Between a robot's last joint and its tool flange sits this ring, which also holds a small circuit board and lets out its status light. Heights are from the joint's seam; the tool side is negative.

- **Joint flange:** 64 mm across, from 0.5 mm to a shoulder at 9.5 mm, eight radial M3 threads at 4.3 mm from 22.5°, a 3 mm dowel at 0°. A turning skirt of 74 mm bore surrounds it from 0 up, with a zero mark in its edge at 270°.
- **Tool flange:** 80 mm outside, seat at −21 mm in a recess 77 mm across and 1.5 mm deep. Six M3 screws on a 70.6 mm circle at 30, 60, 135, 200, 280, 330°.
- **Light ring:** 77.2 mm inside, −19.5 to −16.15 mm.
- **Board:** 61 mm across, top at −15 mm on 4 mm spacers, three M3 screws on a 52 mm circle from 30°. Lamps on its underside.
- **Earth wire:** one M4 screw.
- **Load:** 28 N m. IP54.

1,000 a year.

Two pilots on one axis decide the tool's accuracy, so the part is turned from 6061, drilled in a jig and anodised, with the earth screw's thread and seat masked.

Upward, a neck with 4 mm wall and 64 mm bore takes the joint's flange. Its 72 mm outside clears the skirt by 1 mm. Eight countersunk M3 screws carry 28,000 / (32 × 8) = 109 N each, and a slot takes the dowel.

Downward, the outside steps from 80 to 77 mm. This one diameter centres both the light ring and the tool flange. The wall there is 7 mm, enough for the six M3 threads.

A 5.5 mm ledge with a 46 mm opening carries the board and the earth screw and lets the wiring through. The room below is 63 mm across, 1 mm clear of the board all round.

Eight 3 mm windows at −17.75 mm pass the light to the ring. They are spaced unevenly, at least 15° from any screw, because the threads run past the same height. IP54 rests on sealant, as there are no O-rings here: in both pilots, on the tool flange's seat, because its screw holes open inside the pilot, and clear in the windows behind the ring.

CAD program (CadQuery, mm):

```python
"""Tool neck."""

import cadquery as cq

FIT = 0.015  # pilots: H7 on g6
SEAM = 0.4  # turning gap between two links
LEAD = 0.5  # lead-in chamfer
EDGE = 0.3  # broken edge
R = 40
NECK, NECK_H, NECK_Z = (32, 36), 9.5, 4.3
M, OUT_COUNT = 3, 8  # neck screw circle
PITCH, CORE, CLEAR = 0.5, 2.5, 3.4  # M3
NECK_SLOT = (3.04, 4.5)
EARTH_SCREW = 4
MARK = (1.5, 2.5)
SKIRT_MARK = 270
LIGHT = (-19.5, -16)
LIGHT_BORE = 38.5
TOOL_CIRCLE = 35.3
TOOL_ANGLES = (30, 60, 135, 200, 280, 330)
TOOL_THREAD = 7.5
TOOL_ROOM = 31.5
TOOL_PILOT = 1.5
TOOL_LEDGE = (-11, -5.5)
TOOL_LEDGE_BORE = 23
TOOL_BOARD_CIRCLE = 26
LAMP_ANGLES, WINDOW_D = (0, 45, 90, 120, 170, 225, 260, 305), 3


def even(count, start=0):
    return [start + 360 * k / count for k in range(count)]


def outline(*corners):
    """A closed half section from corners (r, z) or (r, z, chamfer)."""
    points = []
    for k, corner in enumerate(corners):
        here = cq.Vector(*corner[:2])
        ways = [cq.Vector(*corners[n % len(corners)][:2]) - here for n in (k - 1, k + 1)]
        points += [here + way.normalized() * corner[2] for way in ways] if corner[2:] else [here]
    return [(round(p.x, 3), round(p.y, 3)) for p in points]


def drilled(body, tool, angles):
    """Cuts a set of like holes, with the tool turned about the z axis to each angle."""
    for angle in angles:
        body = body.cut(tool.rotate((0, 0, 0), (0, 0, 1), angle))
    return body


(low, high), foot = TOOL_LEDGE, LIGHT[0] - TOOL_PILOT
ledge = high - low

neck = (
    cq.Workplane("XZ")
    .polyline(outline(
        (TOOL_LEDGE_BORE, low, EDGE), (TOOL_ROOM, low), (TOOL_ROOM, foot, EDGE),
        (LIGHT_BORE - FIT, foot, EDGE), (LIGHT_BORE - FIT, LIGHT[1]), (R, LIGHT[1]), (R, -SEAM, EDGE),
        (NECK[1], -SEAM), (NECK[1], NECK_H, LEAD), (NECK[0], NECK_H, LEAD),
        (NECK[0], high), (TOOL_LEDGE_BORE, high, EDGE),
    ))
    .close()
    .revolve(360, (0, 0), (0, 1))
)

# tapped holes for the tool flange, with drill points
drill_end = TOOL_THREAD + 2.5 * PITCH
flange_hole = (
    cq.Workplane("XZ", origin=(TOOL_CIRCLE, 0, foot))
    .polyline([
        (0, -0.2), (M / 2, -0.2), (M / 2, TOOL_THREAD), (CORE / 2, TOOL_THREAD),
        (CORE / 2, drill_end), (0, drill_end + 0.6 * CORE / 2),
    ])
    .close()
    .revolve(360, (0, 0), (0, 1))
)
neck = drilled(neck, flange_hole, TOOL_ANGLES)

# board and earth screws through the ledge
board_holes = (
    cq.Workplane("XY", origin=(0, 0, low))
    .polarArray(TOOL_BOARD_CIRCLE, 30, 360, 3)
    .circle(M / 2)
    .extrude(ledge)
)
earth_hole = (
    cq.Workplane("XY", origin=(-(TOOL_LEDGE_BORE + NECK[0]) / 2, 0, low))
    .circle(EARTH_SCREW / 2)
    .extrude(ledge)
)
neck = neck.cut(board_holes).cut(earth_hole)

# lamp windows
window = (
    cq.Workplane("YZ", origin=(TOOL_ROOM - 0.5, 0, sum(LIGHT) / 2))
    .circle(WINDOW_D / 2)
    .extrude(LIGHT_BORE - TOOL_ROOM + 0.7)
)
neck = drilled(neck, window, LAMP_ANGLES)

# countersunk radial screws, which start half a pitch from the dowel
sink = 2.24 * M + 0.2  # ISO 10642
depth = NECK[1] - NECK[0] + 0.5
neck_hole = (
    cq.Workplane("XZ", origin=(NECK[1], 0, NECK_Z))
    .polyline([
        (0.2, 0), (0.2, sink / 2 + 0.2), ((CLEAR - sink) / 2, CLEAR / 2),
        (-depth, CLEAR / 2), (-depth, 0),
    ])
    .close()
    .revolve(360, (0, 0), (1, 0))
)
neck = drilled(neck, neck_hole, even(OUT_COUNT, 180 / OUT_COUNT))

# half-round notch in the edge of the seam, which meets the one in the joint's skirt with the joint at 0
mark = (
    cq.Workplane("XY", origin=(R, 0, -SEAM - MARK[1]))
    .circle(MARK[0] / 2)
    .extrude(MARK[1] + 0.2)
)
neck = drilled(neck, mark, [SKIRT_MARK])

# the slot in the neck's end, in which a dowel clocks the flange
width, slot_depth = NECK_SLOT
slot = cq.Workplane("XY", origin=(NECK[0], 0, NECK_H)).box(
    2 * (NECK[1] - NECK[0] + 1), width, 2 * slot_depth
)

result = neck.cut(slot)
```
